Four of these make a cufflink's closing bar snap to rest every 90 degrees, so 80,000 are needed a year.

The bar is hollow and turns about a fixed square pin. Distances count from the pin's axis.
- The pin's flats lie at 0.75 mm, its rounded corners at 1.02 mm.
- The bar's inner faces lie at 1.70 mm on both sides. The narrower one is flat over 2.6 mm of width and 12.5 mm of length.
- Two springs lie nested between pin and face on each side.
- Each pair must press on the pin with at least 10 N when a flat faces it, and with no more than 30 N when a corner does.
- A spring may shift lengthwise by its play, up to 1.4 mm each way at the wider face, and must still meet the pin squarely.
- The space is greased and closed. The bar turns a few times a day.

Each pair has 0.95 mm of room, and a passing corner takes 0.27 mm of it. Two leaves of 0.3 mm leave 0.35 mm for the bow, so they never go quite flat.

A leaf is 2.6 mm wide and 12.4 mm long, which fills the flat of the narrower face. Resting on its ends, it has a rate of 6EI/L³ = 28 N/mm, with L = 6.2 mm. The corner therefore adds 7.5 N a leaf, or 15 N a pair. The leaf is formed about 0.2 mm more bowed than it sits, which gives 12 N a pair at rest and 27 N over the corner. Shifted all the way, a pair is a tenth stiffer and reaches just under 30 N.

The middle 4.2 mm is flat, so the pin's flat meets a flat even when the leaf has shifted: half the pin's flat and the play take 0.65 + 1.4 = 2.05 mm of the 2.1 mm on each side. The bends beside it have a 2 mm inner radius.

At 13.5 N the bending stress is about 1,070 N/mm², and with the leaf shifted all the way it reaches about 1,130 N/mm². Full-hard 301 may yield from 965 N/mm². That calls for extra-hard 301 spring strip, of at least 1,500 N/mm² tensile strength, blanked and bowed in one die, and for a life test.

The model, in OpenSCAD:

```openscad
// Toggle spring, bowed as it sits at rest and not as it is formed.
//
// Z counts from the leaf's pin side, which lies 0.75 mm from the pin's axis for the inner leaf and 1.05 mm for the outer.

$fn = 96;

PIN_SIDE = 1.5;
SHELL_LIP = 1.7;
LEAVES = 2;
LEAF_L = 12.4;
LEAF_W = 2.6;
LEAF_T = 0.3;
LEAF_FLAT = 4.4;
LEAF_R = 2;
LEAF_RISE = SHELL_LIP - PIN_SIDE / 2 - LEAVES * LEAF_T;

angle = atan2(LEAF_RISE, (LEAF_L - LEAF_FLAT) / 2);
bend_x = LEAF_FLAT / 2 - (LEAF_R + LEAF_T / 2) * tan(angle / 2);
dx = LEAF_T / 2 * sin(angle);
dz = LEAF_T / 2 * cos(angle);

// The point at angle a on a bend of radius r, on the right.
function bend(r, a) = [bend_x + r * sin(a), LEAF_T + LEAF_R - r * cos(a)];

inner = LEAF_R;
outer = LEAF_R + LEAF_T;
low = [LEAF_L / 2 + dx, LEAF_RISE + LEAF_T / 2 - dz];
high = [LEAF_L / 2 - dx, LEAF_RISE + LEAF_T / 2 + dz];

module leaf() {
    steps = ceil($fn * angle / 360);
    right = [
        for (i = [0 : steps]) bend(outer, angle * i / steps),
        low,
        high,
        for (i = [steps : -1 : 0]) bend(inner, angle * i / steps)
    ];
    left = [for (i = [len(right) - 1 : -1 : 0]) [-right[i][0], right[i][1]]];

    rotate([90, 0, 0])
        linear_extrude(height = LEAF_W, center = true)
            polygon(concat(right, left));
}

leaf();
```
